A heavy robot arm turns each of its three main axes through a spur gear on a servomotor's shaft. One gear must serve all three.

Distances run inward from the motor's mounting face.
- Shaft: 38 across, from a 44 mm shoulder at 4 to its end at 80, with an M12 thread in the end. Its key is 10 wide and stands 3 proud.
- Round the shoulder the motor's end shield is recessed, 70 across and 3 deep.
- Mating wheels: module 2.5, 20° pressure angle, teeth from 48 to 80. One has 105 teeth at 165 centres, the others 45 teeth at 90 centres.
- The gear goes in with the motor, through a hole of 80.
- Peak torque 82 N m, speed up to 3,000 rpm, in oil.
- 600 a year.

Both centre distances give the same answer: 2 x 165 / 2.5 − 105 = 27 teeth, and so does the other pair. The tips then measure 72.5 and pass the 80 hole.

At 82 N m the teeth carry 82 / 0.03375 = 2.4 kN, which is modest in bending. Long running at 3,000 rpm wears the flanks, so I hob the gear from 16MnCr5, case-harden it and grind the bore.

The toothed part is 36 wide and overlaps the wheel by 2 at each side. A plain hub of 56 reaches back to the shaft's shoulder. It is narrower than the recess, so it bears on the shoulder alone, and it is smaller than the tooth root of 61, so the hob runs out freely over it.

The gear is 78 long on a 76 shaft. A washer under the end screw therefore presses on the gear and not on the shaft. The keyway is broached right through and leaves 5.7 of wall in the hub over its middle, and 5.1 at its corners.

The part in CadQuery (millimetres):

```python
"""Pinion. z = 0 is the hub's end on the shaft's shoulder, 4 inward from the motor's mounting face; z runs inward."""

import math
import cadquery as cq

LEAD = 0.8
MAIN_MOTOR_SHAFT = 38
MODULE, BACKLASH = 2.5, 0.15
PINION_TEETH = 27
PINION_L, PINION_FACE, PINION_HUB = 78, 36, 56
GEAR_KEY = 10
KEY_STANDS = 3


def polar(r, angle):
    return r * math.cos(math.radians(angle)), r * math.sin(math.radians(angle))


def bore(d, depth):
    """A seat with its lead-in chamfer."""
    profile = [(0, 0), (d / 2 + LEAD, 0), (d / 2, LEAD), (d / 2, depth), (0, depth)]
    return cq.Workplane("XZ").polyline(profile).close().revolve(360, (0, 0), (0, 1))


def keyway(d, width, z0, z1):
    return cq.Workplane("XY", origin=(0, 0, z0)).box(
        d / 2 + KEY_STANDS + 0.3, width, z1 - z0, centered=(False, True, False)
    )


def flank(teeth, module, backlash, steps=4):
    """Involute from root to tip: (radius, angle from the tooth's middle)."""
    pitch = module * teeth / 2
    base = pitch * math.cos(math.radians(20))
    unwound = lambda r: math.sqrt(max(r / base, 1) ** 2 - 1) - math.acos(min(base / r, 1))
    radii = [pitch - 1.25 * module + 2.25 * module * k / steps for k in range(steps + 1)]
    return [(r, math.degrees((math.pi * module / 2 - backlash) / (2 * pitch) + unwound(pitch) - unwound(r))) for r in radii]


def make_spur_gear(teeth, face, length, hub, inside):
    side, step = flank(teeth, MODULE, BACKLASH), 360 / teeth
    outline = cq.Workplane("XY").workplane(offset=length - face)
    for k in range(teeth):
        rising, falling = ([polar(r, k * step + way * a) for r, a in side] for way in (-1, 1))
        outline = (
            outline.spline(rising)
            .threePointArc(polar(side[-1][0], k * step), falling[-1])
            .spline(falling[-2::-1], includeCurrent=True)
            .lineTo(*polar(side[0][0], (k + 1) * step - side[0][1]))
        )
    return (
        outline.close()
        .extrude(face)
        .union(cq.Workplane("XY").circle(hub / 2).extrude(length - face))
        .cut(bore(inside, length))
        .cut(bore(inside, 2).mirror("XY").translate((0, 0, length)))
        .cut(keyway(inside, GEAR_KEY, 0, length))
    )


PINION = (PINION_TEETH, PINION_FACE, PINION_L, PINION_HUB, MAIN_MOTOR_SHAFT)

result = make_spur_gear(*PINION)
```
